The forearm of a palletizing robot. Datum: elbow axis and the arm's middle plane; levels are measured from that plane.

- Elbow: a steel shaft, fixed in the forearm, 80 mm across from level 66 to 187, with a 114 mm flange beyond, a 1 mm radius in the corner under it, and eight M8 screws on 97 mm. The lower arm's side is at level 62.
- Wrist: 1,450 mm from the elbow. Two 50 × 80 × 20 tapered rollers, 90 mm over their outer faces; a 60 × 85 × 8 seal, its outer face at level 105; at the other end a cap with four M5 screws on 93 mm.
- Push link: acts 385 mm behind the elbow, 7.5° below the wrist–elbow line. Its eye, 110 mm across and 44 mm wide, is centred at level 150, on a 55 mm pin seat. The pin's 96 mm flange lies at level 195, with four M8 screws on 74 mm.
- Stop block: sits on the pin's other end, its face at level 102. Its 8 mm dowel reaches in to level 115, 27 mm nearer the elbow than the pin's axis and 37 mm lower, and keeps it from turning.
- Loads: 40 kN from the link, with at most 7.8 kN·m about the elbow. Sideways, ±4.3 kN·m at the elbow, falling to nothing at the wrist.
- Mass: 28 kg at most.
- 300 a year.

Low mass and three offset joints in one piece point to a hollow casting: A356, sand-cast and heat-treated to T6, about 24 kg.

The beam is a box 90 mm wide over its machined faces, with 9 mm walls. It is about 120 mm deep from the wrist to 420 mm before the elbow, and about 170 mm near the elbow. The sideways moment gives about 30 MPa in both regions. The link's moment bends the beam up and down as well: it adds up to 50 MPa 420 mm before the elbow, where the beam is still shallow. That makes about 80 MPa in the corners there, half of the 165 MPa at which sand-cast A356-T6 yields. Toward the elbow's boss the side wall next to the lower arm swells to 22 mm and the outer one to 32 mm, because the recess for the shaft's flange cuts 10 mm into the outer one. The recess's corner and the beam's need a fatigue test under both moments.

The mouth of the shaft's seat has a 1.2 mm chamfer, which clears the 1 mm radius under the shaft's flange. On a chamfer of 0.8 mm, as the other seats have, the radius would ride on the lower edge and, with the shaft 0.02 mm thinner than its seat, hold the flange 0.06 mm off its face.

The tail is a fork with a 54 mm gap, 5 mm clear on each side of the eye. Its 18 mm cheeks bear the 40 kN on their 55 mm seats at 20 MPa. A boss at the wrist reaches out to level 215 to spread the bearings.

The core hangs in the fork and in two oval windows of 90 × 40 mm. Each has a 20 mm rim to carry the wall's stress round it.

The model, in CadQuery:

```python
"""Forearm."""

from math import atan2, cos, degrees, radians, sin, sqrt, tan
import cadquery as cq

PITCH = {5: 0.8, 6: 1, 8: 1.25}
DRILL_POINT, PILOT_POINT = 0.18, 0.3  # heights of a 140 and a 118 degree point, in diameters; the second goes before a blind reamer
LEAD_IN = 0.8
EDGE_BREAK = 0.4  # at 45 degrees, on the cut edges that a hand or a lead meets
DOWEL_PLAY = 0.1  # in the hole that slips over the stop block's dowel
LIGHT_TIGHT = 0.05  # comes off a seat in aluminium that a bearing's ring is pressed into, which must still grip when warm (R7)
STOCK = 4
SKIN = 2  # of a cast face over its spot faces
DRAFT, BLEND = 1.2, 4  # degrees; radius of a casting's inside corners
CENTRE = [(0, 0)]


def polar(r, angle):
    return r * cos(radians(angle)), r * sin(radians(angle))


def ring(d, count, first=0):
    return [polar(d / 2, first + 360 * k / count) for k in range(count)]


def grid(xs, ys):
    return [(x, y) for x in xs for y in ys]


def both(v):
    return -v, v


def shifted(spots, by):
    return [(x + by[0], y + by[1]) for x, y in spots]


def level(z):
    return cq.Workplane("XY", origin=(0, 0, z))


def belted(plane, circles):
    """A wire drawn anticlockwise round circles (x, y, radius) like a belt; a negative radius is a hollow."""
    ways = []
    for (x0, y0, r0), (x1, y1, r1) in zip(circles, circles[1:] + circles[:1]):
        ways.append(degrees(atan2(y1 - y0, x1 - x0) - atan2(r1 - r0, sqrt((x1 - x0) ** 2 + (y1 - y0) ** 2 - (r1 - r0) ** 2))) - 90)

    def on(k, way):
        x, y, r = circles[k]
        dx, dy = polar(r, way)
        return x + dx, y + dy

    wire = plane.moveTo(*on(0, ways[-1]))
    for k, way in enumerate(ways):
        sweep = (way - ways[k - 1]) % 360 - 360 * (circles[k][2] < 0)
        if k:
            wire = wire.lineTo(*on(k, ways[k - 1]))
        wire = wire.threePointArc(on(k, way - sweep / 2), on(k, way))
    return wire.close()


def revolved(corners):
    """A body about z from corners (r, z)."""
    return cq.Workplane("XZ").polyline(corners).close().revolve(360, (0, 0, 0), (0, 1, 0))


def bored(wall, spots, start, end, plane="XY"):
    """Tools for equal holes at spots of a plane, from level start toward level end; the wall runs through (radius, depth) to the axis."""
    way = 1 if end > start else -1
    tool = revolved([(0, start)] + [(r, start + way * depth) for r, depth in wall]).val()
    return cq.Workplane(plane).pushPoints(spots).eachpoint(lambda place: tool.moved(place), True)


def plain(d, spots, start, end, plane="XY"):
    depth = abs(end - start)
    return bored([(d / 2, 0), (d / 2, depth), (0, depth)], spots, start, end, plane)


def seat(d, spots, start, end, lead_in=LEAD_IN):
    """Recesses that fit, with a lead-in."""
    depth = abs(end - start)
    return bored([(d / 2 + lead_in, 0), (d / 2, lead_in), (d / 2, depth), (0, depth)], spots, start, end)


def tap(d, spots, start, end, plane="XY"):
    """Blind threads, each with its drilled hole under it."""
    depth, core = abs(end - start), round(d - PITCH[d] + 0.01, 1)
    drilled = depth + 3 * PITCH[d]
    wall = [(d / 2, 0), (d / 2, depth), (core / 2, depth), (core / 2, drilled), (0, drilled + core * DRILL_POINT)]
    return bored(wall, spots, start, end, plane)


def dowel(d, spots, start, end):
    """Blind reamed holes."""
    depth, core = abs(end - start), d - 0.3
    wall = [(d / 2 + LEAD_IN, 0), (d / 2, LEAD_IN), (d / 2, depth), (core / 2, depth), (core / 2, depth + 2), (0, depth + 2 + core * PILOT_POINT)]
    return bored(wall, spots, start, end)


FOREARM = 1450
CRANK = 385
TAIL_BEND = -7.5  # degrees, of the tail against the wrist-elbow line
TAIL = polar(CRANK, TAIL_BEND)
LOOP_STOPS = (39, 151)
PIVOT_BEARING = (50, 80, 20, 15.5)  # 32010
PIVOT_SEAL = (60, 85, 8)
CONE_DEPTH = 10  # of a cone's back under its housing's face
CAP_SPOTS = ring(93, 4, 45)
PIN_FLANGE = 100
PIVOT_WAIST = 72  # bore of the shoulder between the two cups
PIVOT_CORE = PIVOT_WAIST - 2 * STOCK

ARM_NEAR = 62
PUSH_MIDDLE = 150
FORE_WIDTH, FORE_HALF, FORE_WALL, FORK_GAP = 90, 61, 9, 54
FORE_FAR, FORE_NEAR = PUSH_MIDDLE - FORE_WIDTH / 2, PUSH_MIDDLE + FORE_WIDTH / 2
FORE_BOSS_D, FORE_BOSS_FACE, FORK_R = 120, ARM_NEAR + 4, 68
FORE_SIDE = [(-FOREARM, 0, FORE_HALF), (110, -FORE_HALF - 300, -300), (*TAIL, FORK_R), (-90, -150, 260), (-420, FORE_HALF + 150, -150)]
FORK_SIDE = [(150, -40), (150, -150),  # the gap for the push link, whose roof ends 10 short of the eye
             *[(TAIL[0] + x, TAIL[1] + y) for x, y in ((110, -100), (110, 95), (-25, 95), (-25, 60), (-100, 70))]]
FORE_HOLLOW = (75 - FOREARM, TAIL[0] - 85)
HAUNCH_T, HAUNCH_RUN, HAUNCH_BLEND = 22, 90, 100  # of the side walls: thickness at the boss (under the recess), length of slope, radius at its foot
FORE_BOSS_BLEND, RECESS_ROOT = 12, 1  # radii: from the boss into the far wall, and in the corner of the recess
FORE_WINDOW, FORE_WINDOW_X, FORE_RIM, FORE_RIM_T = (90, 40), (-1140, -720), (170, 76), 20
FORE_COVER_SPOTS = grid(both(58), [0])
FORE_TIE_SPOTS = grid([FORE_HOLLOW[0] - 10], both(42)) + grid([FORE_HOLLOW[1] + 12], (-70, -10))  # for the fixture
WRIST_AT = [(-FOREARM, 0)]
WRIST_BOSS_D, WRIST_BOSS_FACE = 116, FORE_NEAR + 20  # it spreads the wrist's bearings
SHAFT_FLANGE, SHAFT_SPOTS = (114, 11), ring(97, 8, 22.5)
SHAFT_RECESS_D, SHAFT_RECESS_END = SHAFT_FLANGE[0] + 1, FORE_NEAR - 8
SHAFT_SEAT_D = 80
FORK_BORE_D = 55
FORK_PIN_SPOTS = ring(74, 4, 45)
FORK_STOP_ANGLE = TAIL_BEND + 90 + LOOP_STOPS[1]


def forearm_body():
    """A bent box beam that deepens toward the elbow and ends in a fork."""
    reach = FORE_WIDTH / 2 + SKIN
    beam = (
        belted(level(PUSH_MIDDLE), FORE_SIDE).extrude(reach, taper=DRAFT)
        .union(belted(level(PUSH_MIDDLE), FORE_SIDE).extrude(-reach, taper=DRAFT))
        .faces("<Z or >Z").edges().fillet(6)
    )
    elbow_boss = level(PUSH_MIDDLE - 30).circle(FORE_BOSS_D / 2).extrude(-(PUSH_MIDDLE - FORE_BOSS_FACE + STOCK - 30), taper=DRAFT)
    wrist_boss = (
        level(PUSH_MIDDLE + 30).pushPoints(WRIST_AT).circle(WRIST_BOSS_D / 2)
        .extrude(WRIST_BOSS_FACE - PUSH_MIDDLE + STOCK - 30, taper=DRAFT)
    )
    r, foot = FORE_BOSS_D / 2 + 1, PUSH_MIDDLE - reach
    return (
        beam.union(elbow_boss)
        .edges(cq.selectors.BoxSelector((-r, -r, foot - 0.1), (r, r, foot + 5), boundingbox=True))
        .fillet(FORE_BOSS_BLEND)
        .union(wrist_boss)
    )


def forearm_room():
    """The core: the beam's hollow round the elbow's boss, the fork's gap, and the windows that carry it, each in its rim."""
    inner = [(x, y, r - FORE_WALL) for x, y, r in FORE_SIDE]
    half, boss_r = FORE_WIDTH / 2 + SKIN - FORE_WALL, FORE_BOSS_D / 2 + 2
    far, near = [[(boss_r, root), (boss_r + HAUNCH_RUN, PUSH_MIDDLE + wall), (FOREARM, PUSH_MIDDLE + wall)]
                 for root, wall in ((FORE_FAR - SKIN + HAUNCH_T, -half), (SHAFT_RECESS_END - HAUNCH_T, half))]
    profile = cq.Sketch().polygon(far + near[::-1] + far[:1]).vertices(">>X[1]").fillet(HAUNCH_BLEND)
    room = (
        cq.Workplane("XZ").placeSketch(profile).revolve(360, (0, 0, 0), (0, 1, 0))
        .rotate((0, 0, 0), (0, 0, 1), -90)
        .intersect(belted(level(0), inner).extrude(300))
        .intersect(
            cq.Workplane("XY").box(FORE_HOLLOW[1] - FORE_HOLLOW[0], 400, 300, centered=(False, True, False))
            .translate((FORE_HOLLOW[0], 0, 0))
        )
        .edges().filter(lambda e: (e.startPoint().z < PUSH_MIDDLE) == (e.endPoint().z < PUSH_MIDDLE))
        .fillet(BLEND)
        .union(level(PUSH_MIDDLE - FORK_GAP / 2).polyline(FORK_SIDE).close().extrude(FORK_GAP))
    )
    floor = PUSH_MIDDLE - half
    for x in FORE_WINDOW_X:
        rim = (
            level(FORE_FAR - SKIN).center(x, 0).slot2D(*FORE_RIM).extrude(FORE_RIM_T, taper=DRAFT)
            .faces(">Z").edges().fillet(BLEND)
        )
        window = level(FORE_FAR - SKIN).center(x, 0).slot2D(*FORE_WINDOW).extrude(PUSH_MIDDLE - FORE_FAR + SKIN)
        dx, dy = FORE_RIM[0] / 2 + 1, FORE_RIM[1] / 2 + 1
        room = (
            room.cut(rim)
            .edges(cq.selectors.BoxSelector((x - dx, -dy, floor - 0.1), (x + dx, dy, floor + 0.1), boundingbox=True))
            .fillet(BLEND)
            .union(window)
        )
    return (
        room
        .union(plain(SHAFT_SEAT_D - 2 * STOCK, CENTRE, FORE_BOSS_FACE - STOCK, FORE_NEAR + SKIN))
        .union(plain(FORK_BORE_D - 2 * STOCK, [TAIL], FORE_FAR - SKIN, FORE_NEAR + SKIN))
        .union(plain(PIVOT_CORE, WRIST_AT, FORE_FAR - SKIN, WRIST_BOSS_FACE + STOCK))
    )


# the bosses' faces are machined
part = forearm_body().cut(forearm_room()).intersect(
    level(FORE_BOSS_FACE).box(5000, 5000, WRIST_BOSS_FACE - FORE_BOSS_FACE, centered=(True, True, False))
)
rim_r = FORE_BOSS_D / 2 - (PUSH_MIDDLE - 30 - FORE_BOSS_FACE) * tan(radians(DRAFT))
part = part.cut(revolved([
    (rim_r - EDGE_BREAK - 1, FORE_BOSS_FACE - 1),
    (rim_r + 1, FORE_BOSS_FACE + EDGE_BREAK + 1),
    (rim_r + 1, FORE_BOSS_FACE - 1),
]))
part = part.faces(">Z").edges(cq.selectors.RadiusNthSelector(-1)).chamfer(EDGE_BREAK)

# two tapered rollers, back to back: each cup is pressed in from its own side against a shoulder
cup = PIVOT_BEARING[1] - LIGHT_TIGHT
cup_depth = CONE_DEPTH + PIVOT_BEARING[2]
seal_floor = FORE_FAR + PIVOT_SEAL[2]
# a way in between the bearings; the seals' lips point outward, and let the spent grease out
grease = cq.Plane(origin=(-FOREARM, 0, PUSH_MIDDLE + 10), xDir=(0, 0, 1), normal=(-1, 0, 0))

for holes in (
    plain(124, CENTRE, FORE_NEAR + SKIN, FORE_NEAR),
    plain(100, [TAIL], FORE_NEAR + SKIN, FORE_NEAR),
    plain(PIN_FLANGE + 10, WRIST_AT, FORE_FAR - SKIN, FORE_FAR),
    plain(72, [TAIL], FORE_FAR - SKIN, FORE_FAR),
    seat(cup, WRIST_AT, WRIST_BOSS_FACE, WRIST_BOSS_FACE - cup_depth),
    plain(PIVOT_WAIST, WRIST_AT, WRIST_BOSS_FACE - cup_depth, FORE_FAR + cup_depth),
    seat(PIVOT_SEAL[1], WRIST_AT, FORE_FAR, seal_floor),
    seat(cup, WRIST_AT, seal_floor, FORE_FAR + cup_depth),
    tap(5, shifted(CAP_SPOTS, WRIST_AT[0]), WRIST_BOSS_FACE, WRIST_BOSS_FACE - 12),
    tap(6, CENTRE, FORE_HALF, FORE_HALF - 10, grease),
    plain(4, CENTRE, FORE_HALF, PIVOT_WAIST / 2 - 1, grease),
    plain(SHAFT_RECESS_D, CENTRE, FORE_NEAR, SHAFT_RECESS_END),
    seat(SHAFT_SEAT_D, CENTRE, SHAFT_RECESS_END, FORE_BOSS_FACE, lead_in=1.2),  # clears the 1 mm radius under the shaft's flange
    tap(8, SHAFT_SPOTS, SHAFT_RECESS_END, SHAFT_RECESS_END - 22),
    seat(FORK_BORE_D, [TAIL], FORE_NEAR, FORE_FAR),
    plain(8, shifted(FORK_PIN_SPOTS, TAIL), FORE_NEAR, PUSH_MIDDLE + FORK_GAP / 2),
    dowel(8 + DOWEL_PLAY, shifted([polar(46, FORK_STOP_ANGLE)], TAIL), FORE_FAR - SKIN, FORE_FAR + 10),
    tap(5, [p for x in FORE_WINDOW_X for p in shifted(FORE_COVER_SPOTS, (x, 0))], FORE_FAR - SKIN, FORE_FAR - SKIN + 10),
    plain(8, FORE_TIE_SPOTS, FORE_NEAR + SKIN, FORE_FAR - SKIN),
):
    part = part.cut(holes)

part = (
    part.edges("%CIRCLE")
    .filter(lambda e: abs(e.Center().z - SHAFT_RECESS_END) < 0.01 and abs(e.radius() - SHAFT_RECESS_D / 2) < 0.01)
    .fillet(RECESS_ROOT)
)

result = part
```
